Datum: the gripper's underside, on the pinion's axis; heights run upward into the housing.
- Closes the greased pinion pocket against coolant and supports the lower end of the pinion's axle.
- Housing: a recess 45 mm wide and 3 mm deep, then a 28 mm bore. Two M3 threads in the recess floor, 17.5 mm either side of the axis. Two 16 mm rack bores run parallel to the line through these threads, 18 mm to either side of it and 13 mm up. They leave 2 mm of metal over the recess floor, and open into the 28 mm bore from 6.1 mm up.
- Axle: 6 mm hardened dowel, pressed into the housing above the pinion; its lower end, with a 0.3 mm chamfer, is at 4 mm. Side load here: 520 N.
- Above the cover, a wave washer 0.45 mm high when fitted carries a shim whose lower face is at 7.5 mm.
- Seal: O-ring 25.5 x 1.5.
- Nothing may stand below the underside, where workpieces pass.
- It must come out for service although the O-ring holds it and there is no edge to grasp.
- 300 a year.

The axle decides the material. It enters only 3 mm, of which the chamfers leave 2.45 mm to bear, so 520 N presses on the hole with about 35 MPa, and the thin flange also has to hold threads. Free-cutting steel does both and turns easily; zinc plating protects it.

The spigot and the axle hole are turned in one chucking, because the spigot's fit in the 28 mm bore is what places the hole in line with the axle. It is 27.95 mm in diameter and ends at 7.05 mm, which leaves the wave washer its 0.45 mm. The O-ring groove lies on the spigot, above the flange, so the screw holes are outside the seal. It ends at 5.6 mm, below the openings of the rack bores.

The 3 mm flange fills the recess, and two countersunk M3 screws sit within it. Two tapped M3 holes lie at right angles to them. To open the pocket, the fitter moves the cover's own screws there and jacks it out. Their tips press where the rack bores leave 2 mm of metal. Even if the O-ring sticks and takes 200 N, each 2.4 mm tip puts 100 / (π x 2.4 x 2) = 7 MPa of shear on it, which is little for the aluminium housing.

The model, in FreeCAD:

```python
"""Pinion cover."""

import math
import FreeCAD as App
import Part
from FreeCAD import Vector

M3_D, M3_MOUTH = 3, 3.6
DRILL_POINT = 140
REAM_STOCK, REAM_RUNOUT = 0.2, 1
LEAD_IN = 0.3
PLAY = 0.03  # running and locating fits
RACK_Z = 13
PINION_W = 10
PINION_Z = RACK_Z - PINION_W / 2
AXLE_D = 6
WASHER_T = 0.5
WAVE_GAP = 0.45
POCKET_D = 28
LID_D, LID_T, LID_GAP, LID_PLAY, LID_SCREW_X = 45, 3, 0.2, 0.05, 17.5
LID_H, LID_HOLE_DEPTH = PINION_Z - WASHER_T - WAVE_GAP, 3.5
LID_GROOVE_D, LID_GROOVE_W, LID_GROOVE_AT = 25.6, 2, 3.6  # O-ring 25.5 x 1.5
LID_SCREW_CLEAR = 3.4
LID_SINK_D = 6.9
JACK_HOLES = ((0, -LID_SCREW_X), (0, LID_SCREW_X))  # M3: the cover's own screws jack it out


def point_length(d, angle=DRILL_POINT):
    return d / 2 / math.tan(math.radians(angle / 2))


def ream_drill(d):
    return round(d - REAM_STOCK, 1)


def plain_hole(d, depth, lead_in=0):
    hole = Part.makeCylinder(d / 2, depth, Vector(0, 0, -depth))
    if lead_in:
        hole = hole.fuse(countersink(d + 2 * lead_in, d))
    return hole


def countersink(mouth, d, angle=90):
    length = point_length(mouth - d, angle)
    return Part.makeCone(d / 2, mouth / 2, length, Vector(0, 0, -length))


def drilled_hole(d, depth):
    point = countersink(d, 0, DRILL_POINT).translated(Vector(0, 0, -depth))
    return plain_hole(d, depth).fuse(point)


def reamed_hole(d, depth, lead_in=LEAD_IN):
    return drilled_hole(ream_drill(d), depth + REAM_RUNOUT).fuse(plain_hole(d, depth, lead_in))


def ring(inner, outer, length, at=0):
    base = Vector(0, 0, at)
    return Part.makeCylinder(outer / 2, length, base).cut(Part.makeCylinder(inner / 2, length, base))


def rim(part, d, z):
    """The circular edge of that diameter at that height."""
    return [
        e for e in part.Edges
        if isinstance(e.Curve, Part.Circle)
        and abs(e.Curve.Radius - d / 2) < 1e-4
        and abs(e.Curve.Center.z - z) < 1e-4
    ]


def on_bottom(tool, x, y=0):
    place = App.Placement(Vector(x, y, 0), App.Rotation(Vector(1, 0, 0), 180))
    return tool.transformed(place.toMatrix())


cover = Part.makeCylinder((LID_D - LID_GAP) / 2, LID_T)
cover = cover.fuse(Part.makeCylinder((POCKET_D - LID_PLAY) / 2, LID_H)).removeSplitter()
cover = cover.makeChamfer(
    LEAD_IN,
    rim(cover, LID_D - LID_GAP, 0) + rim(cover, LID_D - LID_GAP, LID_T) + rim(cover, POCKET_D - LID_PLAY, LID_H),
)
cover = cover.cut(ring(LID_GROOVE_D, POCKET_D, LID_GROOVE_W, LID_GROOVE_AT))
cover = cover.cut(reamed_hole(AXLE_D + PLAY, LID_HOLE_DEPTH).translated(Vector(0, 0, LID_H)))
for x in (-LID_SCREW_X, LID_SCREW_X):
    cover = cover.cut(on_bottom(plain_hole(LID_SCREW_CLEAR, LID_T), x))
    cover = cover.cut(on_bottom(countersink(LID_SINK_D, LID_SCREW_CLEAR), x))
for x, y in JACK_HOLES:
    cover = cover.cut(on_bottom(plain_hole(M3_D, LID_T), x, y))
    cover = cover.cut(on_bottom(countersink(M3_MOUTH, M3_D), x, y))

result = cover.removeSplitter()
Part.show(result)
```
